- Bulb of a hydrogen vapour thermometer. It must take the temperature of a cryopump's coldest array, 14 to 24 K. Datum: the underside of the array's end disc and the pump's axis.
- Disc: 58 mm across, with an M4 screw at 22 mm radius that comes from below with a 9 mm washer.
- Beyond the disc's edge a fin lies 3.5 mm above the datum, flat out to 58 mm radius.
- A capillary arrives horizontally, 2 mm below the datum. It passes a round plug, 5.9 mm across and 5 mm long, whose outer face is at 59 mm radius.
- The free space behind the plug must hold at least 0.45 cm³.
- To get in, the bulb passes lengthwise through a 14 mm port and a 12 mm hole.
- Vacuum outside, hydrogen inside; no leak is allowed. Warmed to 70 °C at times.
- Quantity: 300 a year.

Copper carries the array's temperature into the hydrogen quickly, and it can be silver brazed to plug and capillary. The bulb is turned and drilled from OFHC bar, then one end is milled flat.

Its diameter is 10 mm. That passes the 12 mm hole, and leaves 0.5 mm under the fin; a 12 mm bulb would foul it.

The bulb is 42 mm long. The first 16 mm are milled to a tail 4 mm thick, whose flat lies on the disc. The flat is 9.2 mm wide, enough for the washer. A 4.5 mm hole for the screw sits 5 mm from the end. From there the disc reaches another 7 mm, so the round body begins 4 mm beyond its edge and can rise past it.

The 6 mm bore is 22 mm deep and leaves 2 mm walls, with 4 mm of solid copper before the tail. Behind the 5 mm plug 17 mm remain: 28.3 mm² × 17 mm = 0.48 cm³.

CAD program (CadQuery, mm):

```python
"""Sensor well, drawn standing on the end of its tail.

The origin is on the bulb's own axis, 17 mm from the pump's axis and 2 mm below
the underside of the array's end disc. As fitted, Z points horizontally away
from the pump's axis, and Y points up.
"""

import cadquery as cq

CLEAR = {3: 3.4, 4: 4.5, 5: 5.5, 6: 6.6}
BULB_D = 10
BULB_BORE = 6
BULB_TAIL = 16
BULB_L = 42
BULB_FLAT = 4
BULB_EYE = 5

body = (
    cq.Workplane("XY")
    .circle(BULB_D / 2)
    .extrude(BULB_L)
    .faces(">Z")
    .workplane()
    .hole(BULB_BORE, BULB_L - (BULB_TAIL + 4))
)

flats = (
    cq.Workplane("XY")
    .pushPoints([(0, side * (BULB_FLAT + BULB_D) / 2) for side in (-1, 1)])
    .rect(BULB_D, BULB_D)
    .extrude(BULB_TAIL)
)

cross_hole = (
    cq.Workplane("XZ")
    .center(0, BULB_EYE)
    .circle(CLEAR[4] / 2)
    .extrude(BULB_D, both=True)
)

result = body.cut(flats).cut(cross_hole)
```
